We need a bracket that holds a small syringe injector on a vertical post of 7.97 mm diameter. It bolts to the flat rear face of the injector's aluminium housing. Datum is the point on that face midway between two M3 threads, which lie 3.5 mm above and below it. The post's axis runs parallel to the face, 6 mm behind it and 6.5 mm to the right. The housing's right side is 14.5 mm from the datum, and the bracket shouldn't stick out past it. The user must be able to release the post with a key from behind. The injector weighs up to 500 g. A hand can push the syringe with 10 N, 36 mm from the post's axis, and the injector must not turn. One per instrument, 300 a year.

A solid block, 19 mm wide, 16 mm deep and 15 mm high, milled from 6061 aluminium and anodised, gives the post a long enough bore to hang straight. The 8 mm bore leaves 2 mm of metal towards the housing and 6 mm behind, where an M4 set screw gets its thread.

The hand's push is 10 x 36 = 360 N mm. Friction at the screw and the opposite wall must carry it, which takes 360 / (0.15 x 2 x 4) = 300 N, well within an M4 screw.

Two M3 screws go through from behind, their heads sunk 6 mm deep. They pass beside the post with 0.8 mm of wall left, the tightest spot in the part, so these holes and the post's bore, which is drilled from above, are measured from the same side of the block.

CAD program (CadQuery, mm):

```python
"""Post mount. Seen from the front, x runs to the right, y to the rear and z up; the brief's datum is at (7, 19, -19.5)."""

import cadquery as cq

CLEAR = {2: 2.4, 2.5: 2.9, 3: 3.4, 4: 4.5, 5: 5.5, 6: 6.6}
COUNTERBORE = {2: 4.2, 2.5: 5, 3: 6, 6: 11}
SPAN = 124
ML_X = 13.5
ML_CAP_Y = 70
V_BLOCK_T = 13
VEE = 2
CLAMP_BOSS = 14
CLAMP_REACH = 24.5
TOOL_D = 8
CLAMP_Y = ML_CAP_Y - SPAN - V_BLOCK_T + VEE
INJECTOR_AT = (24.5, -97, 143)
BOX = 36
BOX_AT = (3.5, 1)
MOUNT_Z, MOUNT_H, MOUNT_D, MOUNT_W, MOUNT_HOLES = -27, 15, 16, 19, ((7, -16), (7, -23))
BOX_RIGHT = BOX_AT[0] + BOX / 2
BOX_BACK = BOX_AT[1] + BOX / 2
TOOL_AT = (ML_X + CLAMP_REACH - INJECTOR_AT[0], CLAMP_Y - CLAMP_BOSS / 2 - INJECTOR_AT[1])

MOUNT_SCREWS = [(z, x) for x, z in MOUNT_HOLES]
MOUNT_LOCK = (MOUNT_Z + MOUNT_H / 2, TOOL_AT[0])

top = cq.Workplane("XY", origin=(0, 0, MOUNT_Z + MOUNT_H))
back = cq.Workplane("ZX", origin=(0, BOX_BACK + MOUNT_D, 0))

mount = (
    cq.Workplane("XY", origin=(BOX_RIGHT - MOUNT_W, BOX_BACK, MOUNT_Z))
    .box(MOUNT_W, MOUNT_D, MOUNT_H, centered=False)
    .copyWorkplane(top)
    .pushPoints([TOOL_AT])
    .hole(TOOL_D)
    .copyWorkplane(back)
    .pushPoints(MOUNT_SCREWS)
    .cboreHole(CLEAR[3], COUNTERBORE[3], 6)
    .copyWorkplane(back)
    .pushPoints([MOUNT_LOCK])
    .hole(4, 10)
)

result = mount
```
